One of four landing legs of a drone, leaning out 20° from the vertical. Distances run along the leg from the axis of the skid at its foot.

- Skid: a 20 mm tube across the foot. Its fitting grips the leg above it, with an M3 bolt at 25 mm.
- Brace fitting: clamps round the leg at 139 mm.
- Battery-tray collar: hangs on a 3 mm dowel through the leg at 342 mm, parallel to the skid.
- Body socket: takes the leg from 455 mm to a stop at 502 mm, with an M4 bolt at 482 mm.
- All these fittings are bored for 20 mm. The M3 and M4 bolts run square to the skid.
- Hard landing: 320 N straight up at the skid.
- Wet grass, grit, salt. 4,000 a year.

The fittings fix the outside at 20 mm, so wall and material are what remain to choose. The landing decides them: at the socket's mouth the foot stands 455 × sin 20° = 156 mm to the side, so 320 N bends the leg with 50 N m. A 1.5 mm wall has a section modulus of 375 mm³, which gives 133 MPa. 6061-T6 yields at about 275 MPa, so the leg springs back.

- I saw it from stock tube, 489.5 mm long. The top end butts on the socket's stop, so the thrust along the leg doesn't hang on the bolt. The lower end stays 2.5 mm clear of the skid tube.
- Three cross holes are drilled in one jig: 3.4 mm and 4.5 mm for the bolts, 3 mm for the dowel.
- The dowel hole runs parallel to the skid, through the sides that bending hardly loads.
- Black anodising protects it from salt and grit.

The model, in build123d:

```python
"""Leg."""

import math
from build123d import *

CLEAR = {2.5: 2.9, 3: 3.4, 4: 4.5, 5: 5.5}                    # clearance holes
FOOT_D = 30
SPLAY = 20
LEG_D = 20
LEG_WALL = 1.5
LEG_SPAN = (12.5, 502)
LEG_BOLT_S = 482
TEE_LEG_SCREW = 25
TRAY_Z = 329
TRAY_CLAMP_H = 18
CLAMP_PIN, CLAMP_PIN_Z = (3, 30), -4                          # a dowel through the leg carries each collar


def tan(degrees):
    return math.tan(math.radians(degrees))


def rod(d, z0, z1, draft=0, at=(0, 0), plane=Plane.XY):
    """A round of diameter d at z0, carried to z1 and narrowing by the draft."""
    base = Plane((*at, z0), x_dir=(1, 0, 0), z_dir=(0, 0, z1 - z0))
    length = abs(z1 - z0)
    solid = Solid.make_cone(d / 2, d / 2 - length * tan(draft), length, base) if draft else Solid.make_cylinder(d / 2, length, base)
    return solid.moved(plane.location)


ALONG_X = Plane.YZ                                            # sketch (y, z), length along x
ALONG_Y = Plane((0, 0, 0), x_dir=(0, 0, 1), z_dir=(0, 1, 0))  # sketch (z, x), length along y


def leg_s(height):
    return (height - FOOT_D / 2) / math.cos(math.radians(SPLAY))


def tube(d, z0, z1, holes=()):
    with BuildPart() as piece:
        add(rod(d, z0, z1))
        add(rod(d - 2 * LEG_WALL, z0, z1), mode=Mode.SUBTRACT)
        for hole in holes:
            add(hole, mode=Mode.SUBTRACT)
    return piece.part


TRAY_CLAMP_S = leg_s(TRAY_Z) + TRAY_CLAMP_H / 2 + 3

across = [rod(d, -LEG_D, LEG_D, at=(0, s), plane=ALONG_X) for d, s in ((CLEAR[3], TEE_LEG_SCREW), (CLEAR[4], LEG_BOLT_S))]

result = tube(LEG_D, *LEG_SPAN, [*across, rod(CLAMP_PIN[0], -LEG_D, LEG_D, at=(TRAY_CLAMP_S + CLAMP_PIN_Z, 0), plane=ALONG_Y)])
```
